Hold a gamma probe, 20 mm across, 55 long and 60 g, lying level against the inside of a robot's front bulkhead. Datum: the middle of the probe, on the bulkhead's face.

Two M4 standoffs rise 10 mm from that face: one 37 left and 8 up, the other 37 right and 8 down, seen from inside the hull. The probe's 5 mm lead leaves at its end. Stiffeners under the lid begin 17 above the datum, and the battery's strap is 22 below. Whatever surrounds the probe should stop as few gammas as possible. Shocks reach 20 g, so 12 N. The probe is changed through the lid opening, with one hex key and gloves on. It's dry in there. 20 a year.

Gammas should pass, so I want little material and a light one: PA12, 2 mm thick. At 20 a year printing needs no mould, and it makes an arch with closed ends in one piece.

The arch stands on the bulkhead and is 21.5 mm high inside. To the sides and at the ends it leaves 0.3 mm, for the scatter of print and probe. In height a close fit won't do: of arches meant to be exactly 20 mm high, one 0.3 mm too high lets the probe rattle, and one 0.3 mm too low is kept off the bulkhead. So the arch leaves 1.5 mm over the probe, and a strip of soft sponge 2 mm thick, 10 wide and 50 long is stuck under its crown. With the scatter the gap is 1.2 to 1.8 mm, so the sponge is always squeezed and presses the probe against the face. The end walls stop the probe from sliding out. Each has a slot 6 mm wide, open towards the bulkhead, so the lead can leave at either end and needn't be threaded through.

Two ears 2 mm thick stand off at 10 mm, level with the standoffs, one on each side and at opposite corners. They reach 12.5 mm above and below the probe's middle, clear of stiffeners and strap. Two M4 screws then free cradle and probe together; at 12 N they hardly feel the load.

CAD program (FreeCAD, mm):

```python
"""Probe cradle. Shuts the probe in against the bulkhead, and comes off under the front lid; the lead leaves by a slot in its end."""

import FreeCAD as App
import Part
from FreeCAD import Vector

SIDES = (-1, 1)
CLEAR = {3: 3.4, 4: 4.5, 5: 5.5, 6: 6.6, 8: 9}
SHEET = 2
STANDOFF_H = 12
PROBE_D = 20
PROBE_L = 55
CRADLE_T = 2
CRADLE_PLAY = 0.3
CRADLE_PAD_GAP = 1.5  # over the probe, for a strip of soft sponge 2 thick that presses it against the bulkhead
CRADLE_SCREW = (37, 8)
CRADLE_EAR = 9
CRADLE_HOLES = [(s * CRADLE_SCREW[0], -s * CRADLE_SCREW[1]) for s in SIDES]

r = PROBE_D / 2 + CRADLE_PLAY


def arch(radius, half_length):
    x = -half_length
    z = PROBE_D + CRADLE_PAD_GAP - r
    a, b = Vector(x, -radius, 0), Vector(x, radius, 0)
    c, d = Vector(x, radius, z), Vector(x, -radius, z)
    wire = Part.Wire([
        Part.LineSegment(a, b).toShape(),
        Part.LineSegment(b, c).toShape(),
        Part.Arc(c, Vector(x, 0, z + radius), d).toShape(),
        Part.LineSegment(d, a).toShape(),
    ])
    return Part.Face(wire).extrude(Vector(2 * half_length, 0, 0))


cradle = arch(r + CRADLE_T, PROBE_L / 2 + CRADLE_PLAY + CRADLE_T)

ear_z = STANDOFF_H - SHEET
ear = Part.makeBox(
    2 * CRADLE_EAR, CRADLE_EAR, CRADLE_T,
    Vector(CRADLE_SCREW[0] - 1.5 * CRADLE_EAR, -CRADLE_SCREW[1] - CRADLE_EAR / 2, ear_z),
)
ear = ear.makeFillet(2, [e for e in ear.Edges if e.BoundBox.ZLength > CRADLE_T / 2])
cradle = cradle.multiFuse([ear, ear.rotated(Vector(0, 0, 0), Vector(0, 0, 1), 180)]).removeSplitter()
for x, y in CRADLE_HOLES:
    cradle = cradle.cut(Part.makeCylinder(CLEAR[4] / 2, CRADLE_T + 2, Vector(x, y, ear_z - 1)))

cradle = cradle.cut(arch(r, PROBE_L / 2 + CRADLE_PLAY))
cradle = cradle.cut(arch(3, PROBE_L))

result = cradle.removeSplitter()
Part.show(result)
```
